- Carries the motor that rolls a welding robot's forearm through a toothed belt, and lets the belt be tightened.
- Datum: roll axis, on the flat rear face of the elbow casting; u points to the motor, v across it.
- Casting: M6 threads at u −16, v ±54 and u 50, v ±46. Its face is milled as far as u −50; beyond that the raw casting stands 3 mm proud.
- Motor: 60 mm square flange, 7 mm thick, 50 mm pilot, four M5 on a 70 mm circle; centre at u 91.4, v 0, to be moved about 2 mm each way along u. It mounts from behind and weighs 1.4 kg.
- A turning liner, 53 mm across, passes through at the datum.
- The free belt span runs behind u 48, v 29. Its tension must be measurable with the motor in place.
- A cable clip needs an M5 thread at u 0, v −50.
- Belt pull: 80 N at peak torque.
- 400 a year.

All the features lie in one plane, so a flat laser-cut steel plate does the job, with only the threads left to tap. I make it 6 mm thick. That gives the M5 motor screws 5 mm of steel, one diameter, without nuts in the belt room, and it is stiff against an 80 N belt pull.

To tighten the belt, the whole plate moves with its motor. The four M6 holes are slots along u, 10.6 × 6.6 mm, long enough for 2 mm each way. Washers bridge them. Toward −u the casting's step at u −50 is in the way: with a radius of 49 mm round the datum, the plate would meet it after only 1 mm of the 2. So the outline's radius there is 47 mm, which leaves 1 mm beside the step at full shift.

The motor's pilot sits in a 50.3 mm hole. A 60 mm hole leaves 3.5 mm round the turning liner, more than the plate's shift. A 14 mm window over the free span lets a gauge reach the belt, and takes a plug afterwards. The outline is a taut line round these features, with no corner to catch the leads. Black paint keeps rust off.

CAD program (build123d, mm):

```python
"""J4 motor plate."""

import math
from collections import namedtuple
from build123d import *

FRONT, BACK, FAR, NEAR, UP, DOWN = (Vector(v) for v in ((1, 0, 0), (-1, 0, 0), (0, 1, 0), (0, -1, 0), (0, 0, 1), (0, 0, -1)))
LEAD_IN = 0.5
K_FACTOR, BEND_RADIUS = 0.38, {3: 3, 4: 4, 6: 8, 8: 10}  # inside, by thickness
RING_CONE = 18
RING_CONE_ROUND = 0.3
PITCH = {2.5: 0.45, 3: 0.5, 4: 0.7, 5: 0.8, 6: 1, 8: 1.25, 10: 1.5, 12: 1.75, 14: 2, 16: 2}
CLEAR = {2.5: 2.9, 3: 3.4, 4: 4.5, 5: 5.5, 6: 6.6, 8: 9, 10: 11, 12: 13.5, 14: 15.5, 16: 18}
RUN_OUT, REAM_SHORT = 3, 0.6  # pitches of drilled hole under a thread; drilled hole under a reamer
PORT_PITCH = 1
Servo = namedtuple("Servo", "square flange pilot step circle screw shaft reach key stator brake cap encoder")
ROLL_SERVO = Servo(60, 7, 50, 3, 70, 5, 14, 30, 0, 62, 32, 54, 20)
Belt = namedtuple("Belt", "teeth driven driver centres")
J4_BELT = Belt(76, 48, 30, 91.38)
J4_BORE = 55
J4_PLATE_THICK = 6
J4_PLATE_SCREWS = [(-16, -54), (50, -46), (50, 46), (-16, 54)]
COIL_CLIP = (0, -50)
BELT_WINDOW, BELT_WINDOW_AT = 14, (48, 29)  # the J4 belt's tension is measured through it
Cut = namedtuple("Cut", "kind up points size depth extra", defaults=[0])
Sheet = namedtuple("Sheet", "flat thickness bends holes", defaults=[(), {}])


def frame(point, up):
    return Plane(origin=point, x_dir=FAR if abs(up.X) > 0.99 else FRONT - up * up.X, z_dir=up)


def spaced(count, start=0):
    return [start + 360 * k / count for k in range(count)]


def polar(radius, angle):
    return radius * math.cos(math.radians(angle)), radius * math.sin(math.radians(angle))


def spots(centre, up, points):
    return [frame(centre, up).from_local_coords(tuple(p)) for p in points]


def tangents(circles):
    """The straight stretches of a taut line round the circles: (start, end, direction)."""
    lines = []
    for (u0, v0, r0), (u1, v1, r1) in zip(circles, circles[1:] + circles[:1]):
        angle = math.atan2(v1 - v0, u1 - u0) + math.asin((r0 - r1) / math.hypot(u1 - u0, v1 - v0))
        way, out = Vector(math.cos(angle), math.sin(angle)), Vector(math.sin(angle), -math.cos(angle))
        lines.append((Vector(u0, v0) + out * r0, Vector(u1, v1) + out * r1, way))
    return lines


def outline(circles, grow=0):
    """The face inside a taut line round the circles."""
    lines = tangents([(u, v, r + grow) for u, v, r in circles])
    edges = []
    for (start, end, way), following in zip(lines, lines[1:] + lines[:1]):
        edges += [Edge.make_line(start, end), Edge.make_tangent_arc(end, way, following[0])]
    return Face(Wire(edges))


def oblong(u0, u1, v0, v1, radius):
    return [(u1 - radius, v0 + radius, radius), (u1 - radius, v1 - radius, radius), (u0 + radius, v1 - radius, radius), (u0 + radius, v0 + radius, radius)]


def patch(size):
    """The face of a cut: a circle, a slot or a rounded rectangle."""
    if not isinstance(size, tuple):
        return Face(Wire.make_circle(size / 2))
    length, width, radius = size
    if 2 * radius == min(length, width):
        return outline([(length / 2 - radius, width / 2 - radius, radius), (radius - length / 2, radius - width / 2, radius)])
    return outline(oblong(-length / 2, length / 2, -width / 2, width / 2, radius))


def turned(profile):
    """A body of revolution about z from (diameter, z) corners."""
    return Solid.revolve(Face(Wire.make_polygon([(d / 2, 0, z) for d, z in profile])), 360, Axis.Z)


def pitch_of(cut):
    return PORT_PITCH if cut.kind == "port" else PITCH[cut.size]


def drilled_depth(cut):
    return cut.extra or cut.depth + RUN_OUT * pitch_of(cut)


def cone_section(cut):
    """Half the section of an O-ring's lead-in, in the plane of radius and height above the bore's mouth."""
    radius, mouth = cut.size / 2, cut.size / 2 + cut.depth * math.tan(math.radians(RING_CONE))
    under, rim = -cut.depth - LEAD_IN, mouth + LEAD_IN
    section = Face(Wire.make_polygon([(0, under), (radius, under), (radius, -cut.depth), (mouth, 0), (rim, 0), (rim, LEAD_IN), (0, LEAD_IN)]))
    return section.fillet_2d(RING_CONE_ROUND, [v for v in section.vertices() if v.Y > under and 0 < v.X < rim])


def cutter(cut):
    d, depth = cut.size, cut.depth
    if cut.kind == "slot":
        mouth = Solid.extrude(Pos(0, 0, -LEAD_IN) * outline([(way * (d[0] - d[1]) / 2, 0, d[2]) for way in (1, -1)], LEAD_IN), UP * 2 * LEAD_IN)
        return (Solid.extrude(patch(d), DOWN * depth) + mouth.chamfer(LEAD_IN, None, lying(mouth.edges(), UP, -LEAD_IN))).rotate(Axis.Z, cut.extra)
    if cut.kind == "cone":
        return Solid.revolve(Plane.XZ * cone_section(cut), 360, Axis.Z)
    if cut.kind in ("face", "pad", "pocket"):
        return Solid.extrude(patch(d), (0, 0, -depth if cut.kind == "pocket" else depth)).rotate(Axis.Z, cut.extra * isinstance(d, tuple))
    if cut.kind == "around":
        return Solid.extrude(Face(Wire.make_circle(cut.extra / 2), [(outline(d) if isinstance(d, list) else patch(d)).outer_wire()]), (0, 0, -depth))
    if cut.kind in ("tap", "port"):
        core, bottom = d - pitch_of(cut), -drilled_depth(cut)
        return turned([(0, 0), (d, 0), (d, -depth), (core, -depth), (core, bottom), (0, bottom)])
    if cut.kind == "ream":
        return turned([(0, 0), (d, 0), (d, -depth), (d - 0.2, -depth), (d - 0.2, -depth - REAM_SHORT), (0, -depth - REAM_SHORT)])
    if cut.kind == "channel":
        circle, width, start, end = d
        if end - start == 360:
            return sleeve(circle - width, circle + width, -depth, 0)
        outer, inner = ([polar((circle + way * width) / 2, a) for a in (start, (start + end) / 2, end)[::way]] for way in (1, -1))
        edges = [Edge.make_three_point_arc(*outer), Edge.make_tangent_arc(outer[-1], radial(end + 90), inner[0]),
                 Edge.make_three_point_arc(*inner), Edge.make_tangent_arc(inner[-1], radial(start - 90), outer[0])]
        return Solid.extrude(Face(Wire(edges)), (0, 0, -depth))
    if cut.kind == "vees":
        start, end, angles = d
        section = [(start, 0, -depth), (start, depth, 0), (start, -depth, 0)]
        run_out = Solid.revolve(Face(Wire.make_polygon([*section[:2], (start, 0, 0)])), 180, Axis((start, 0, 0), UP))
        return Compound([(Solid.extrude(Face(Wire.make_polygon(section)), FRONT * (end - start)) + run_out).rotate(Axis.Z, a) for a in angles])
    edge = LEAD_IN if cut.kind == "seat" else (cut.extra - d) / 2 if cut.kind == "drill" and cut.extra else 0
    return turned([(0, 0), *([(d + 2 * edge, 0)] if edge else []), (d, -edge), (d, -depth), (0, -depth)])


def cutters(cut):
    if cut.kind == "bevel":
        start, end = cut.points
        return [Solid.extrude(Face(Wire.make_polygon([start + way * cut.size for way in (cut.up, cut.extra, -cut.up, -cut.extra)])), end - start)]
    if cut.kind == "slit":
        plane = frame(cut.points[0], cut.up)
        return [slab(plane, outline([(p.X, p.Y, cut.size / 2) for p in map(plane.to_local_coords, cut.points)]), -cut.depth)]
    return [frame(p, cut.up).location * cutter(cut) for p in cut.points]


def machine(cuts):
    """Takes the listed features out of the part being built: faces first, then bores, then holes."""
    for kinds in (("face", "around", "bevel"), ("pad", "pocket"), ("bore",), ("seat", "slot"), ("drill", "ream"), ("tap", "port"), ("channel", "vees", "slit", "cone")):
        tools = [tool for cut in cuts.values() if cut.kind in kinds for tool in cutters(cut)]
        if tools:
            add(tools, mode=Mode.SUBTRACT)


def lying(edges, axis, level):
    """The edges that lie flat at that level of the axis."""
    return ShapeList(e for e in edges if all(abs((e @ t).dot(axis) - level) < 0.01 for t in (0, 0.3, 0.7, 1)))


def block(x0, x1, y0, y1, z0, z1, radius=0):
    box = Solid.make_box(x1 - x0, y1 - y0, z1 - z0, Plane((x0, y0, z0)))
    return box.fillet(radius, box.edges()) if radius else box


def slab(plane, face, height, radius=0, taper=0):
    """A prism on the plane, with its far edge rounded."""
    body = Solid.extrude_taper(plane * face, plane.z_dir * height, taper) if taper else Solid.extrude(plane * face, plane.z_dir * height)
    return body.fillet(radius, lying(body.edges(), plane.z_dir, plane.origin.dot(plane.z_dir) + height)) if radius else body


def radial(angle):
    return Vector(polar(1, angle))


def sleeve(bore, outside, start, end):
    return turned([(bore, start), (outside, start), (outside, end), (bore, end)])


def bend_allowance(thickness, angle):
    return math.radians(abs(angle)) * (BEND_RADIUS[thickness] + K_FACTOR * thickness)


def bend_axis(thickness, x, angle):
    return Axis((x - bend_allowance(thickness, angle) / 2, 0, thickness + BEND_RADIUS[thickness] if angle > 0 else -BEND_RADIUS[thickness]), NEAR if angle > 0 else FAR)


def after_folding(sheet, x):
    """Where the flat's stretch at x comes to lie."""
    place = Location()
    for line, angle in sheet.bends:
        if x > line:
            centre = bend_axis(sheet.thickness, line, angle).position
            place = place * Pos(centre) * Rot(0, -angle, 0) * Pos(BACK * bend_allowance(sheet.thickness, angle) - centre)
    return place


def sheet_part(sheet):
    with BuildPart() as blank:
        extrude(sheet.flat, sheet.thickness, dir=UP)
        machine(sheet.holes)
    if not sheet.bends:
        return blank.part
    edges = [-1000, *(x + way * bend_allowance(sheet.thickness, angle) / 2 for x, angle in sheet.bends for way in (-1, 1)), 1000]
    with BuildPart() as part:
        for start, end, bend in zip(edges[::2], edges[1::2], [*sheet.bends, None]):
            place, leg = after_folding(sheet, start), blank.part & block(start, end, -1000, 1000, -1, sheet.thickness + 1)
            add(place * leg)
            if bend:
                add(place * Solid.revolve(leg.faces().sort_by(Axis.X)[-1], abs(bend[1]), bend_axis(sheet.thickness, *bend)))
    return part.part


def pierced(face, *openings):
    """The face less openings: (size, points)."""
    with BuildSketch() as flat:
        add(face)
        add([Pos(*p) * patch(size) for size, points in openings for p in points], mode=Mode.SUBTRACT)
    return flat.sketch.face()


def tapped(thickness, size, points):
    return Cut("tap", UP, spots(UP * thickness, UP, points), size, thickness + 2 * PITCH[size])


J4_MOTOR_HOLES = [(J4_BELT.centres + u, v) for u, v in (polar(ROLL_SERVO.circle / 2, a) for a in spaced(4, 45))]
# The radius round the roll axis leaves 1 mm beside the casting's step when the plate is shifted by 2 mm
J4_PLATE = Sheet(pierced(outline([(*J4_PLATE_SCREWS[0], 10), (*J4_PLATE_SCREWS[1], 11), (J4_BELT.centres, 0, 44), (*J4_PLATE_SCREWS[2], 11), (*J4_PLATE_SCREWS[3], 10), (0, 0, 47)]),
                         ((CLEAR[6] + 4, CLEAR[6], CLEAR[6] / 2), J4_PLATE_SCREWS), (J4_BORE + 5, [(0, 0)]), (ROLL_SERVO.pilot + 0.3, [(J4_BELT.centres, 0)]), (BELT_WINDOW, [BELT_WINDOW_AT])),
                 J4_PLATE_THICK, holes={"motor threads": tapped(J4_PLATE_THICK, ROLL_SERVO.screw, J4_MOTOR_HOLES), "clip thread": tapped(J4_PLATE_THICK, 5, [COIL_CLIP])})

result = sheet_part(J4_PLATE)
```
